- The tread of a drive wheel for a 17.7 kg robotic mower that works on wet grass and crosses paved paths.
- Neighbour: a polypropylene rim, 40 mm wide. Its radius is 111.4 mm at the inboard edge and 111 mm at the outboard one.
- The axle runs 122 mm above the ground, which sets the rolling radius.
- Drive force at the tread: up to 98 N, both ways. Load: 87 N standing, 260 N over a kerb.
- It mustn't creep round the rim, and should roll quietly on paving.
- Sun, mud, hose water, frost in store.
- 16,000 a year.

Grip on grass calls for tall lugs, and quiet rolling for small gaps between them. I set 32 lugs in two rows of 16, staggered by half a pitch. As one row leaves the ground the other lands, so on paving the wheel drops only about 0.3 mm between lugs. A single row would drop about 1.6 mm.

Each lug stands 8 mm above a thin band. It is 12 mm thick where it leaves the band and 8 mm at its tip, so it is stiff under drive force and lets mud go.

The material is a TPE injected round the finished polypropylene rim, to which a suitable grade bonds. On paving a single lug can take the whole 98 N. Over the 230 mm² or so under its root that is a shear of about 0.4 MPa, still well below the few MPa at which such a bond or the TPE itself tears, so no keys are needed. The tool parts at mid-width. Each row starts there and narrows towards its own side, so all lugs draw without slides.

CAD program (CadQuery, mm):

```python
"""Tyre. Z is the wheel's axle and runs outward from the rim's inboard edge; AXLE_Z is the axle's height above the ground."""

import cadquery as cq

AXLE_Z = 122

RIM_R = 111
TYRE_R = 114
LUG_R = AXLE_Z
RIM_Z = 40
LUGS = 16
LUG_SIZE = (13, 17)

middle, (thick, wide) = RIM_Z / 2, LUG_SIZE
tyre = (
    cq.Workplane("XZ")
    .polyline([(RIM_R + 0.4, 0), (TYRE_R - 0.2, 0), (TYRE_R + 0.2, middle), (TYRE_R - 0.2, RIM_Z), (RIM_R, RIM_Z)])
    .close()
    .revolve(360, (0, 0, 0), (0, 1, 0))
)

lug = (
    cq.Workplane("XY", origin=(0, 0, middle))
    .polyline([(TYRE_R - 1.5, -thick / 2), (LUG_R - 0.1, -thick / 2 + 2.5), (LUG_R - 0.1, thick / 2 - 2.5), (TYRE_R - 1.5, thick / 2)])
    .close()
    .extrude(wide + 2, taper=1)
)
for row, row_lug in enumerate((lug, lug.mirror("XY", (0, 0, middle)))):
    for k in range(LUGS):
        tyre = tyre.union(row_lug.rotate((0, 0, 0), (0, 0, 1), (k + row / 2) * 360 / LUGS))

result = tyre
```
